The first gear of a small servo sits on its motor's shaft and drives a steel wheel. Heights are from the motor's face.

- Shaft: Ø1, ending at 1.9 mm, with a flat (0.92 mm across) over its last 1.3 mm. The pinion must neither slip nor creep off.
- Motor boss: Ø2.4, up to 0.5 mm; do not touch it.
- Wheel: 23 teeth, module 0.3, 25° pressure angle, profile shift −0.4, hardened; it lies from 0.7 to 1.3 mm. Centre distance 4.5 mm.
- The pinion passes through a Ø3.4 hole.
- Load: 5.2 mN·m at stall; up to 31,200 rpm, reversing, greased.
- 5,000 a year.

Centre distance and wheel leave 2 × 4.5 / 0.3 − 23 = 7 teeth. So few would be undercut if unshifted; at 25° with a shift of +0.4 the limit is 6.7, so seven just work.

The tooth force is 5.2 / 1.05 = 5 N, or 28 MPa over face width times module. At the roots brass carries that without hardening, so the bore keeps its size. The flanks are the weak spot: by Hertz they meet the wheel's at about 800 MPa at the pitch point at stall, and at about 1,060 MPa nearer the pinion's roots, where one tooth still carries it all. Half-hard brass starts to yield near 550 MPa, which about a quarter of the stall torque reaches there. Stalls will bed them in and wear them; how long they last must be tried in the greased train before the 5,000 are made. The pinion is turned from rod, broached and hobbed.

The bore copies the shaft with its flat, 0.01 mm tighter: the flat takes the torque and the press fit holds it endwise. Between bore and tooth roots 0.3 mm remains. The tips are turned to 2.86 mm, which keeps a land on each tooth and passes the hole.

At 1.3 mm long it covers the whole flat, overlaps the wheel on both sides and stays 0.1 mm off the boss.

The model, in CadQuery:

```python
"""Motor pinion. Pressed onto the motor shaft's flat. Origin: middle of its lower end, 0.6 mm over the motor's face"""

from math import acos, cos, degrees, pi, radians, sin, sqrt, tan
import cadquery as cq

MODULE = 0.3
PRESSURE_ANGLE, SHIFT, BACKLASH = 25, 0.4, 0.008  # pinions are shifted out, wheels in; backlash for each pinion
ROOT_FILLET, TOPPING = 0.4 * MODULE, 0.08
PINION_TEETH = {1: 7, 2: 8, 3: 10, 4: 10, 5: 10}
MOTOR_PINION_L, MOTOR_PINION_GRIP = 1.3, 0.01
MOTOR_SHAFT_D = 1
MOTOR_SHAFT_FLAT = 0.92


def polar(radius, angle):
    return radius * cos(radians(angle)), radius * sin(radians(angle))


def root_d(teeth, shift):
    return MODULE * (teeth + 2 * shift - 2.5)


def pinion_d(mesh):
    """Pinions are turned under their full tip circle, which keeps a land on each tooth."""
    return MODULE * (PINION_TEETH[mesh] + 2 * SHIFT + 2) - TOPPING


def flank(teeth, shift, inner_d, outer_d, thinning):
    """Radius and half angle of an involute tooth, from foot to tip."""
    pressure = radians(PRESSURE_ANGLE)
    base_r = MODULE * teeth / 2 * cos(pressure)
    at_base = (pi / 2 + 2 * shift * tan(pressure) - thinning / MODULE) / teeth + tan(pressure) - pressure
    radii = [(inner_d + (outer_d - inner_d) * k / 6) / 2 for k in range(7)]
    rolls = [acos(min(1, base_r / radius)) for radius in radii]
    return [(radius, degrees(at_base - tan(roll) + roll)) for radius, roll in zip(radii, rolls)]


def toothed(teeth, shift, inner_d, outer_d, thinning=BACKLASH, root_fillet=ROOT_FILLET):
    """The outline of a spur gear, with a tooth on +x and a full round in each root."""
    points = flank(teeth, shift, inner_d + 2 * root_fillet, outer_d, thinning)
    pitch = 360 / teeth
    foot_r, foot_half = points[0]
    outline = cq.Workplane("XY").moveTo(*polar(foot_r, -foot_half))
    for middle in (k * pitch for k in range(teeth)):
        rising = [polar(radius, middle - half) for radius, half in points]
        falling = [polar(radius, middle + half) for radius, half in reversed(points)]
        outline = (
            outline.spline(rising[1:], includeCurrent=True)
            .threePointArc(polar(outer_d / 2, middle), falling[0])
            .spline(falling[1:], includeCurrent=True)
            .threePointArc(polar(inner_d / 2, middle + pitch / 2), polar(foot_r, middle + pitch - foot_half))
        )
    return outline.close()


def pinion_outline(mesh, tip_d):
    return toothed(PINION_TEETH[mesh], SHIFT, root_d(PINION_TEETH[mesh], SHIFT), tip_d)


def flatted(diameter, across):
    """A round with one flat, which faces +x."""
    radius = diameter / 2
    flat_x = across - radius
    flat_y = sqrt(radius**2 - flat_x**2)
    return (
        cq.Workplane("XY")
        .moveTo(flat_x, -flat_y)
        .lineTo(flat_x, flat_y)
        .threePointArc((-radius, 0), (flat_x, -flat_y))
        .close()
    )


bore = flatted(MOTOR_SHAFT_D - MOTOR_PINION_GRIP, MOTOR_SHAFT_FLAT - MOTOR_PINION_GRIP).extrude(MOTOR_PINION_L)

result = pinion_outline(1, pinion_d(1)).extrude(MOTOR_PINION_L).cut(bore)
```
